Design a hand-turned nut that closes a slit ring on a Ø38.1 probe, which passes through the nut. 200 a year.

Datum is the underside of the holder that the nut screws into. The holder has a female M52 × 2 thread from z 11.5 to its top face at z 24. The ring's outer cone, at 45°, narrows from Ø48 at z 8.5 to Ø40 at z 12.5. The nut should press on the middle of that cone. Its force must go through the ring and never into the holder's top, with at least 1 mm of travel left when tight. Torque is up to 5 Nm. A lid with a Ø65 hole is lifted off over the nut. The surroundings are wet, at up to 40 °C.

The cone's middle is Ø44 at z 10.5, so the nut gets an inner 45° cone with a Ø44 mouth. From there 16 mm of body reach up to the flange, whose underside then stands at 26.5. That leaves 2.5 mm above the holder.

Grey PVC bar is turned and threaded, and six flats are milled at 54 mm for fingers or a wrench. The flats clear the M52 thread. The corners stay round at Ø60.5 and pass the lid's hole.

The thread is 10.5 mm long and engages fully. A neck of Ø49, 4 mm wide, lets the threading tool run out under the flange. With a 2 mm pitch the thread rises less than 1° and locks itself. The bore of 38.5 leaves the probe 0.4 mm of play.

The part in OpenSCAD (millimetres):

```openscad
/*
Probe nut: z from its lower end, which stands 10.5 above the holder's underside when tight.
*/

$fn = 96;

CLAMP_BORE = 38.5;
CLAMP_THREAD = 52;
RELIEF_W = 4;
NECK_D = 49;
NUT_AF = 54;
NUT_D = 60.5;
NUT_FLANGE = 5;
NUT_H = 21;
NUT_CONE_D = 44;

eps = 0.01;

under = NUT_H - NUT_FLANGE;
start = (CLAMP_THREAD - NECK_D) / 2;

// A round piece, from the (diameter, z) corners of its half section.
module round_piece(points) {
    rotate_extrude()
        polygon([for (p = points) [p[0] / 2, p[1]]]);
}

module hexagon() {
    translate([0, 0, -eps])
        cylinder(d = NUT_AF / cos(30), h = NUT_H + 2 * eps, $fn = 6);
}

module nut() {
    intersection() {
        round_piece([
            [NUT_CONE_D, 0],
            [NECK_D, 0],
            [CLAMP_THREAD, start],
            [CLAMP_THREAD, under - RELIEF_W],
            [NECK_D, under - RELIEF_W],
            [NECK_D, under],
            [NUT_D, under],
            [NUT_D, NUT_H],
            [CLAMP_BORE, NUT_H],
            [CLAMP_BORE, (NUT_CONE_D - CLAMP_BORE) / 2]
        ]);
        hexagon();
    }
}

nut();
```
